Under the forearm of a stage prosthesis sits a push button that opens the hand. This part carries it.
- The wearer finds it by touch with the other hand, and a brush against clothing should not press it.
- Button: M5 x 0.5 thread, 9 mm long, with a 6.2 mm collar. It stands 2.2 mm above its seat. Its nut is 7 mm across flats and 1.5 mm thick, and goes on from inside.
- Forearm: a flat land 18 mm across with a 13.4 mm hole through a 3 mm wall. Glass stones, 1.2 mm high, surround the land.
- Room above the land: 7 mm.
- Press: up to 30 N.
- It is fitted for good before the stones are laid.
- Ten a year.

A round knob 18 mm across fills the land and stands 5 mm high, well above the stones, so a finger finds it. Its top edge is rounded by 2.5 mm. The button sits in a dimple 8 mm across and 2 mm deep. Only 0.2 mm of it stands proud, so cloth slides over it while a fingertip still presses it.

Under the dimple is a 2 mm panel, then a 10 mm bore that clears the nut's corners (8.1 mm). A 13 mm spigot centres the boss in the wall. The ring that bears on the land has 113 mm², so a 30 N press gives 0.3 MPa on the bond.

It is printed in PA12 powder, show side down for the finer skin. For ten small pieces a year, no tool would pay.

CAD program (CadQuery, mm):

```python
"""Button boss. Bonded on its land with the button in it, before the stones are laid."""

import cadquery as cq

SOCKET_WALL = 3
BOSS_D = 18
BOSS_HIGH = 5
BOSS_EDGE = 2.5
BOSS_DIMPLE, BOSS_PANEL, BOSS_SPIGOT, BOSS_BORE = (8, 2), 2, 13, 10  # diameter and depth round the button
BUTTON_D = 5

boss = (
    cq.Workplane("XY")
    .circle(BOSS_D / 2)
    .extrude(BOSS_HIGH)
    .faces(">Z")
    .edges()
    .fillet(BOSS_EDGE)
    .faces("<Z")
    .workplane()
    .circle(BOSS_SPIGOT / 2)
    .extrude(SOCKET_WALL)
    .faces("<Z")
    .edges()
    .chamfer(0.4)
    .faces(">Z")
    .workplane()
    .hole(BOSS_DIMPLE[0], BOSS_DIMPLE[1])
    .faces("<Z")
    .workplane()
    .hole(BOSS_BORE, SOCKET_WALL + BOSS_HIGH - BOSS_DIMPLE[1] - BOSS_PANEL)
    .faces(">Z")
    .workplane()
    .hole(BUTTON_D + 0.3)
)

result = boss
```
